The camera mast of a toy rover is longer than any axle in its construction set, so its lengths are joined end to end.

- Both axles are cross-shaped, 4.8 mm over arms 1.8 mm thick, on one line. Datum: the middle of the joint.
- One axle ends 0.5 mm above the datum, the other 0.5 to 0.6 mm below it. Neither may slip further in.
- At the mast's foot, a fixed beam lies 9.6 mm below the datum, and a bush of 7.2 mm diameter rests on the joint 9.5 mm above it. The lower axle has a collar there, 6 mm in diameter, that stands 0.1 mm out of the beam and carries the joint.
- The joint turns the mast by hand, without slack between the axles.
- A child may lift the whole rover, 460 g, by its mast. The joint must hold that and a jerk, yet pull apart by hand.
- 200,000 a year.

A 4.5 N lift with a jerk of three times that asks for some 14 N of grip. I make a sleeve 19 mm long, with a cross-shaped hole from each end and a 1 mm web between them. The web stops each axle at the right depth; at the foot the collar meets the sleeve's end first, with 0.1 mm left at the web.

The hole has 0.03 mm of play a side, so its flanks take the turning load and an axle still slides in. Grip comes from small ribs that press 0.03 mm into the arms. Each axle meets two sets of four, at 2.5 and 5 mm from the middle; I estimate about 20 N, to be tested.

Outside it is 7.2 mm in diameter, the same as the bush that rests on it, with four flutes that thin the wall between the arms. Acetal slides without galling and springs back at the ribs. The mould parts at mid length, and the flutes end at the web.

The model, in CadQuery:

```python
"""Coupler."""

import math
import cadquery as cq

PITCH = 9
DRAFT = 0.6
LEAN = math.tan(math.radians(DRAFT))
AXLE_D, AXLE_ARM = 4.8, 1.8
CROSS_PLAY = 0.03  # a side: an axle slides in a cross hole, whose flanks take the torque
GRIP_RIB, GRIP_AT, GRIP = (0.2, 1.2), 1.6, 0.03  # four small ribs hold an axle, with about 10 N a set
LEAD_IN, CROSS_LAND = 0.4, 6
BUSH_D, FLUTE_D = 7.2, 1.8
COUPLER_WEB = 1


def drafted(sides, start, end, taper=DRAFT):
    """A rectangle at z = start that narrows by its draft on the way to z = end."""
    plane = cq.Plane(origin=(0, 0, start), xDir=(1, 0, 0), normal=(0, 0, end - start))
    return cq.Workplane(plane).rect(*sides).extrude(abs(end - start), taper=taper)


def grip_ribs():
    """Four ribs about z = 0 that stand into a cross hole, two in each of two opposite corners; each has a ramp all round."""
    (wide, long), wall = GRIP_RIB, AXLE_ARM / 2 + CROSS_PLAY
    tip, root, spread = AXLE_ARM / 2 - GRIP, wall + CROSS_PLAY, 0.4
    rib = (
        cq.Workplane("XZ", origin=(GRIP_AT, tip, 0))
        .rect(wide, long)
        .workplane(offset=tip - root)
        .rect(wide + spread, long + 2 * spread)
        .loft(ruled=True)
    )
    pair = rib.mirror((1, -1, 0), union=True)
    return pair.union(pair.rotate((0, 0, 0), (0, 0, 1), 180))


def cross_hole(bottom, top, land, ribs, play=CROSS_PLAY):
    """A cross-shaped hole along z, with a lead-in at each mouth; a long one has draft beyond its straight land.
    ribs: the heights at which it grips."""
    low, high = land
    hole = cq.Workplane("XY")
    for sides in ((AXLE_D, AXLE_ARM), (AXLE_ARM, AXLE_D)):
        hole = hole.union(
            cq.Workplane("XY", origin=(0, 0, low))
            .rect(*(s + 2 * play for s in sides))
            .extrude(high - low)
        )
        for mouth, throat, edge in ((top, top - LEAD_IN, high), (bottom, bottom + LEAD_IN, low)):
            grown = 2 * (abs(throat - edge) * LEAN + play)
            hole = hole.union(drafted([s + grown for s in sides], throat, edge))
            hole = hole.union(
                drafted([s + grown + LEAD_IN for s in sides], mouth, throat, math.degrees(math.atan(0.5)))
            )
    grips = grip_ribs()
    for z in ribs:
        hole = hole.cut(grips.translate((0, 0, z)))
    return hole


def bush(length, web, land, ribs):
    """A fluted sleeve along z; with a web in the middle, which bridges the flutes too, it couples two axles."""
    profile = (
        cq.Sketch()
        .circle(BUSH_D / 2)
        .parray(BUSH_D / 2 + 0.1, 45, 360, 4)
        .circle(FLUTE_D / 2, mode="s")
        .reset()
        .clean()
    )
    return (
        cq.Workplane("XY")
        .placeSketch(profile)
        .extrude(length / 2, taper=DRAFT)
        .mirror("XY", union=True)
        .cut(cross_hole(-length / 2, length / 2, land, ribs))
        .union(cq.Workplane("XY").cylinder(web, BUSH_D / 2 - 0.1))
    )


result = bush(2 * PITCH + COUPLER_WEB, COUPLER_WEB, land=(-CROSS_LAND, CROSS_LAND), ribs=(-5, -2.5, 2.5, 5))
```
